Background: a linear stage is closed along each side by a removable cover, above which the carriage's neck comes out. Sizes are from the centreline (y) and the machine bed (z), in mm.

What it must do:
- Fit between end caps 536 apart, with 0.5 of play. One M4 screw through each cap at y 120, z 57.5. The motor cap's screw pulls the cover tight against that cap. The far cap's, an M4 × 25 through 7 mm of cap, must bottom in the cover before its head seats, so the thread has to end less than 17.5 mm in.
- Reach into the base's groove, y 113.7 to 116.8, floor z 9, rim z 11.5, and come out sideways after a 2 mm lift.
- Leave the neck free: its underside runs at z 73.
- Hold a 5 × 2 magnet strip whose lower edge is at z 65.5 and whose face is flush with the outside, y 124.5. It holds the lower edge of a steel seal strip, z 65.5 to 91.5, which closes the opening above the cover.
- Resist a push from outside; the base has a flank at y 116 up to z 43.
- Stay outside the carriage, which reaches y 109.5 below z 73, and inside its seal guides and wing covers, which hang down to z 59 and come as near as y 125.2. These and the seal strip are taken off before the cover.
- Let no 2.5 mm probe in.
- Number needed: 600 a year.

Everything this cover needs runs along its length, so it is extruded in 6063-T6, sawn to 535.5 mm, and only its ends are drilled and tapped.

The wall is 3 mm. A 9 mm square boss in the section holds the M4 threads, 17 deep. At the top the wall steps in by 2 mm to seat the magnet flush, and ends at z 70.5. That is 2.5 mm under the neck, enough for the 2 mm lift.

The foot is a tongue 2.5 mm thick, reaching down to z 9.5 in the groove, with 0.3 mm of play on each side. The outer wall ends 1.5 mm above the base, and the tongue stands behind that gap.

A small rib at z 38 to 41 stops 0.5 mm from the base's flank, so a push closes the gap and the base takes the load. Three shallow grooves run along the outside and leave 2.2 mm of wall.

The model, in FreeCAD:

```python
"""Side cover."""

import math
import FreeCAD as App
import Part
from FreeCAD import Vector

LENGTH, SIDE = 536, 124.5  # between the caps; half the width
END = LENGTH / 2
TONGUE_Y = (114, 116.5)
TONGUE_Z = 9.5
COVER_WALL = 3
SIDE_SCREW = (120, 57.5)
END_PLAY = 0.5  # the covers are tight on the motor cap; their far screws bottom, and slide in close holes
COVER_END = END - END_PLAY / 2
FLANK_Y, PROP_Z = 116, (38, 41)  # a rib props the side cover on the base's flank when it is pushed
SIDE_FOOT_Z, GROOVES_Z = 13, (23, 36, 49)
STRIP_W, STRIP_Z = 26, 78.5
STRIP_LOW = STRIP_Z - STRIP_W / 2
MAGNET_W, MAGNET_T = 5, 2
X = Vector(1, 0, 0)
BOTH = (-1, 1)

# at, along, d, depth, pitch: tapped to that depth
SIDE_TAPS = [(Vector(s * COVER_END, *SIDE_SCREW), X * -s, 4, 17, 0.7) for s in BOTH]


def drill(shape, *taps):
    for at, along, d, depth, pitch in taps:
        shape = shape.cut(Part.makeCylinder(d / 2, depth, at, along))
        # The drilling under a thread.
        core_d = round(d - pitch, 1)
        shape = shape.cut(Part.makeCylinder(core_d / 2, depth + 3 * pitch, at, along))
    return shape


def outline(corners):
    """A face through corners (y, z) or (y, z, radius)."""
    points = [Vector(0, c[0], c[1]) for c in corners]
    pieces = []  # the points of each corner: one if sharp, three on its arc if round
    for i, corner in enumerate(corners):
        p = points[i]
        if len(corner) == 2:
            pieces.append([p])
            continue
        radius = corner[2]
        before = (points[i - 1] - p).normalize()
        after = (points[(i + 1) % len(points)] - p).normalize()
        half = before.getAngle(after) / 2
        setback = radius / math.tan(half)
        middle = (before + after).normalize() * (radius / math.sin(half) - radius)
        pieces.append([p + before * setback, p + middle, p + after * setback])

    edges = []
    for i, piece in enumerate(pieces):
        edges.append(Part.LineSegment(pieces[i - 1][-1], piece[0]).toShape())
        if len(piece) == 3:
            edges.append(Part.Arc(*piece).toShape())
    return Part.Face(Part.Wire(edges))


def side_cover_section():
    back, lip, inner, prop = SIDE - MAGNET_T, STRIP_LOW + MAGNET_W, SIDE - COVER_WALL, FLANK_Y + 0.5
    grooves = [p for z in GROOVES_Z for p in ((SIDE, z - 1.5), (SIDE - 0.9, z, 0.8), (SIDE, z + 1.5))]
    return outline([
        (SIDE, SIDE_FOOT_Z, 0.5), *grooves, (SIDE, STRIP_LOW, 0.4), (back, STRIP_LOW), (back, lip, 0.5),
        (back - COVER_WALL, lip, 0.5), (back - COVER_WALL, 62, 1), (115.5, 62, 1.2), (115.5, 53, 1.2),
        (inner, 53, 2), (inner, PROP_Z[1], 1), (prop, PROP_Z[1], 1), (prop, PROP_Z[0], 1), (inner, PROP_Z[0], 1), (inner, 15.5, 1),
        (TONGUE_Y[0], 15.5, 1), (TONGUE_Y[0], TONGUE_Z, 0.5), (TONGUE_Y[1], TONGUE_Z, 0.5), (TONGUE_Y[1], SIDE_FOOT_Z, 0.5)])


cover = side_cover_section().translated(X * -COVER_END).extrude(X * (2 * COVER_END))
cover = drill(cover, *SIDE_TAPS)

result = cover
Part.show(result)
```
